Sixty times a year, a 1,430 rpm motor has to be joined end to end with the shaft that drives a machine slide's rapid travel. Take the motor shaft's free end as datum. The motor shaft is 28 mm in diameter for 60 mm, then steps up at its shoulder; its key is centred at 24 mm. The driven shaft begins 0.2 mm beyond the datum on the other side, with a 24 mm seat 30 mm long, then steps up to 30 mm; its key is centred 16 mm from the datum. Both keys are 8 mm wide and 22 mm long, stand 3 mm proud and lie in line. The driven shaft has no bearings of its own: its far end, 214 mm from the datum, is a sliding fit in a slipping clutch, which limits torque to 11 N m. The motor must come off by sliding straight back.

The shafts meet end to end, and the driven one has no bearings to fight the motor's, so a rigid sleeve is enough. With 0.02 mm of play over some 30 mm at each end, that shaft can tilt to take up about 0.1 mm of offset between motor and clutch. The torque is small: at the 24 mm seat, 11 N m is only 0.9 kN on the key. It is C45, turned from bar.

The sleeve is 80 mm long and 48 mm across. It covers all but 0.2 mm of the driven seat and 50 mm of the motor shaft, which leaves 10 mm free before the motor's shoulder.

The two bores meet at the datum. One keyway, 8 mm wide and 17.3 mm from the axis at its floor, runs through both, so a single broaching cut serves both keys and keeps them in line. It is deeper than the smaller shaft needs, but 6.7 mm of wall remains.

The motor bore is ground for a firm fit. The other end slides, so the sleeve comes away with the motor.

The model, in OpenSCAD:

```openscad
// Rapid coupling. It stands on the end of the rapid motor's shaft, at z = 0.

$fn = 96;

eps = 0.01;
slip = 0.02;
mouth = 0.8;  // lead-in of a bore that meets a shoulder
edge = 1;

d = 48;
hole = 24;
shaft_d = 28;
bottom = -30;
top = 50;

// DIN 6885: width, depth in the hub
key_width = 8;
key_depth = 3.3;

// A stepped round along z. Both ends are chamfered outside, the lower one in the hole too.
module body() {
    rotate_extrude()
        polygon([
            [hole / 2 + mouth, bottom],
            [d / 2 - edge, bottom],
            [d / 2, bottom + edge],
            [d / 2, top - edge],
            [d / 2 - edge, top],
            [shaft_d / 2, top],
            [shaft_d / 2, 0],
            [hole / 2, 0],
            [hole / 2, bottom + mouth]
        ]);
}

module keyway() {
    width = key_width + slip;
    translate([0, -width / 2, bottom - eps])
        cube([shaft_d / 2 + key_depth, width, top - bottom + 2 * eps]);
}

difference() {
    body();
    keyway();
}
```
